A linear axis needs a block at its drive end that takes 2,000 N of screw thrust, and about 9,000 N when the carriage hits the buffer on its inner face; 150 a year. The screw's axis lies 127 mm above the base, and on it sit, from outside, two bearings of 35 mm diameter and 22 mm total length, ending 36 mm deep, with their M36 × 1.25 retainer, and from inside a 28 mm sleeve, 13 mm deep, with a 32 × 3 collar. The motor takes four M6 on a 60 mm square round the axis, the beam behind is 130 wide and 145 high with six M5 and four M4 threads, the lowest 6 above the base, and two 6 mm pins below the axis at heights 7.5 and 67.5, and cover strips are clamped here, 68 wide on top and 35 wide at the side, centred at 32.5. Toward the side strip the beam reaches 90 mm from the axis; 79 mm from the axis, also at height 32.5, the spacer of a small buffer for a second carriage screws into the inner face with an M4 stud 8 long.

Thrust, bearing fit and motor face meet in one piece, so it is milled from 50 mm of 6061-T6 and black anodised.

One 35 mm bore, 36 deep, seats the bearings and guides the retainer. It is also the core of the M36 thread. The standard core of 34.65 mm would stop the bearings, so it is opened to 35, which leaves the thread 0.5 mm high instead of 0.68. Even a single turn of it, 56 mm², would bear the 2,000 N at 36 MPa. The sleeve's 28 mm bore comes from the other side and leaves a shoulder 3.5 mm wide: 2,000 / 346 mm² = 5.8 MPa.

The block rises to 163, because the upper motor threads lie at 157. That height also gives room over the beam for a pocket 12.5 deep, in which two M5 screws from above clamp the strip.

The fixing screws have 0.5 mm of room all round, since extruded ports wander; the pins do the locating. Three screw heads lie so near the base that a counterbore would leave only 1 to 2 mm below them. They sit in open notches instead. An M4 thread from the back locks the retainer.

CAD program (CadQuery, mm):

```python
"""Drive block. One bore takes the fixed bearings and the retainer's pilot, and is the core of the retainer's thread.
x is 0 on the beam and 50 on the motor face, y is 0 on the screw's axis, z is 0 on the base. FIXED_X and LOCK_SCREW_X count from the motor face."""

from math import radians, tan
import cadquery as cq

X, Y, Z = cq.Vector(1, 0, 0), cq.Vector(0, 1, 0), cq.Vector(0, 0, 1)
PITCH = {3: 0.5, 4: 0.7, 5: 0.8, 6: 1}
CORE = {3: 2.5, 4: 3.3, 5: 4.2, 6: 5}
CLEAR = {3: 3.4, 4: 4.5, 5: 5.5, 6: 6.6}
DRILL_POINT, FLAT_BOTTOM = 140, 180
LEAD_IN = 0.5
PAST = 10


class Holes:
    """A pattern of like holes. Counterbore, thread and reamed are (diameter, depth) from the mouth; point is the drill's angle."""

    def __init__(self, name, at, into, d, depth, counterbore=None, thread=None, reamed=None, point=DRILL_POINT):
        self.name, self.at, self.into = name, at, into
        self.d, self.depth, self.point = d, depth, point
        self.counterbore, self.thread, self.reamed = counterbore, thread, reamed

    @property
    def tip(self):
        return self.depth + self.d / 2 * tan(radians(90 - self.point / 2))


def tapped(name, at, into, size, depth, counterbore=None):
    return Holes(name, at, into, CORE[size], depth + 2 * PITCH[size], counterbore, thread=(size, depth))


def reamed(name, at, into, d, depth, beyond=1, point=DRILL_POINT):
    return Holes(name, at, into, d - 0.2, depth + beyond, reamed=(d, depth), point=point)


def both(v):
    return (-v, v)


BLOCK_T = 50
MAIN_W, SIDE_W, BEAM_H = 80, 50, 145
BACK_Y = MAIN_W / 2
FRONT_Y = -BACK_Y - SIDE_W
BEVEL, BEVEL_R = 30, 6
AXIS_Z, SIDE_Z = 127, 32.5
PORT_Y, PORT_LOW, PORT_MID, PORT_TOP = 33, 6, 73, 138
PORT_EDGE, PORT_BEVEL, SIDE_WEB_Z = 5.5, 32.5, 59.5
MAIN_PORTS = [(y, z) for z in (PORT_LOW, PORT_MID, PORT_TOP) for y in both(PORT_Y)]
SIDE_PORTS = [(FRONT_Y + PORT_EDGE, PORT_LOW), (FRONT_Y + PORT_EDGE, SIDE_WEB_Z),
              (FRONT_Y + PORT_EDGE, BEAM_H - PORT_BEVEL), (FRONT_Y + PORT_BEVEL, BEAM_H - PORT_EDGE)]
END_DOWEL_D, END_DOWEL_L, ROUND_PIN_Z, DIAMOND_PIN_Z = 6, 20, 67.5, 7.5
END_DOWEL_Z = (DIAMOND_PIN_Z, ROUND_PIN_Z)
BLOCK_H = 163
MOTOR_SQUARE, MOTOR_THREAD = 60, 12
M5_SINK, M4_SINK, NOTCH_ROOM, NOTCH_FLARE = (10, 6), (8, 5), 0.5, 10
PORT_STRAY = 0.5  # room round each end screw, for the tolerance of the extruded ports
FIXED_OD = 35
FIXED_X = -36
RETAINER_THREAD = 36
BLOCK_THREAD_L = 9.5
LOCK_SCREW = 4
LOCK_SCREW_X = -11.8
SLEEVE_SEAT = 28
COLLAR_T = 3
COLLAR_SEAT = 32.4
PLATE_BORE_DEPTH = 16.5
BUFFER_Y = -79
SPACER_STUD = 8
POCKET_H = 5
POCKET_DEPTH = 12.5  # its floor stops the clamp bar
BAR_W = 12
BAR_SCREW_Y = 20
CLAMP_W = 9
CLAMP_SCREW_Y = 12.5
STRIP_W = 68


def turned(profile, at, into):
    """A solid of revolution through (radius, depth), from a point into the part."""
    tool = cq.Workplane("XZ").polyline(profile).close().revolve(360, (0, 0), (0, 1))
    return tool.val().moved(cq.Plane(at, normal=into).location)


def drill(body, *patterns):
    for holes in patterns:
        profile, depth = [(0, 0)], 0
        for d, end in filter(None, (holes.counterbore, holes.thread, holes.reamed, (holes.d, holes.depth))):
            profile, depth = profile + [(d / 2, depth), (d / 2, end)], end
        profile.append((0, holes.tip))
        for point in holes.at:
            body = body.cut(turned(profile, point, holes.into))
    return body


END_OUTLINE = [(FRONT_Y, 0), (BACK_Y, 0), (BACK_Y, BLOCK_H), (-BACK_Y, BLOCK_H), (-BACK_Y, BEAM_H),
               (FRONT_Y + BEVEL, BEAM_H), (FRONT_Y, BEAM_H - BEVEL)]


def end_notches(body):
    """The three screws along the base sit in open notches, which flare downward."""
    for y, (d, depth), sides in ((FRONT_Y + PORT_EDGE, M4_SINK, (PAST, 0)), (-PORT_Y, M5_SINK, (0, 0)), (PORT_Y, M5_SINK, (0, PAST))):
        r = d / 2 + NOTCH_ROOM
        top = r * tan(radians(45 - NOTCH_FLARE / 2))
        foot = top + (PORT_LOW + r + PAST) * tan(radians(NOTCH_FLARE))
        y0, y1 = y - sides[0], y + sides[1]
        notch = (
            cq.Workplane("YZ", origin=(BLOCK_T, 0, 0))
            .polyline([(y0 - foot, -PAST), (y1 + foot, -PAST), (y1 + top, PORT_LOW + r), (y0 - top, PORT_LOW + r)])
            .close()
            .extrude(-depth)
            .edges("|X")
            .fillet(d / 2)
        )
        body = body.cut(notch)
    return body


END_SCREW_HOLES = [Holes(f"M{size} fixing screws", [(BLOCK_T, y, z) for y, z in ports], -X, size + 2 * PORT_STRAY, BLOCK_T + 0.5, counterbore=sink)
                   for ports, size, sink in ((MAIN_PORTS, 5, M5_SINK), (SIDE_PORTS, 4, M4_SINK))]
END_INNER_HOLES = [tapped("buffer spacer", [(0, BUFFER_Y, SIDE_Z)], X, 4, SPACER_STUD + 2),
                   reamed("end dowels", [(0, 0, z) for z in END_DOWEL_Z], X, END_DOWEL_D, END_DOWEL_L / 2, 0.5, FLAT_BOTTOM)]
END_CLAMP_HOLES = [tapped("clamp bar screws", [(BAR_W / 2, y, BLOCK_H) for y in both(BAR_SCREW_Y)], -Z, 5, BLOCK_H - BEAM_H - POCKET_H + 2),
                   tapped("clamp plate screws", [(CLAMP_W / 2, FRONT_Y, SIDE_Z + z) for z in both(CLAMP_SCREW_Y)], Y, 3, 8)]


def seat_bore(body, at, into, d, depth):
    """A bored seat with its lead-in."""
    profile = [(0, 0), (d / 2 + LEAD_IN, 0), (d / 2, LEAD_IN), (d / 2, depth), (0, depth)]
    return body.cut(turned(profile, at, into))


MOTOR_HOLES = tapped("motor holes", [(BLOCK_T, y, AXIS_Z + z) for y in both(MOTOR_SQUARE / 2) for z in both(MOTOR_SQUARE / 2)], -X, 6, MOTOR_THREAD)
LOCK_HOLE = tapped("retainer set screw", [(BLOCK_T + LOCK_SCREW_X, BACK_Y, AXIS_Z)], -Y, LOCK_SCREW, BACK_Y - FIXED_OD / 2 + 2, (CLEAR[LOCK_SCREW], 10))

bevel_corners = cq.selectors.BoxSelector((0, FRONT_Y - 1, BEAM_H - BEVEL - 1), (BLOCK_T, FRONT_Y + BEVEL + 1, BEAM_H + 1))
part = (
    cq.Workplane("YZ")
    .polyline(END_OUTLINE)
    .close()
    .extrude(BLOCK_T)
    .edges("|X")
    .edges("<Z")
    .fillet(1)
    .edges("|X")
    .edges(bevel_corners)
    .fillet(BEVEL_R)
)
part = end_notches(part)

pocket = cq.Workplane("YZ").center(0, BEAM_H + POCKET_H / 2).slot2D(STRIP_W + 1 + POCKET_H, POCKET_H).extrude(POCKET_DEPTH)
part = part.cut(pocket)

part = seat_bore(part, (0, 0, AXIS_Z), X, COLLAR_SEAT, COLLAR_T)
part = seat_bore(part, (COLLAR_T, 0, AXIS_Z), X, SLEEVE_SEAT, PLATE_BORE_DEPTH - COLLAR_T)
part = drill(part, *END_SCREW_HOLES, *END_INNER_HOLES, *END_CLAMP_HOLES)
part = seat_bore(part, (BLOCK_T, 0, AXIS_Z), -X, FIXED_OD, -FIXED_X)
part = seat_bore(part, (BLOCK_T, 0, AXIS_Z), -X, RETAINER_THREAD, BLOCK_THREAD_L)
part = drill(part, MOTOR_HOLES, LOCK_HOLE)

result = part
```
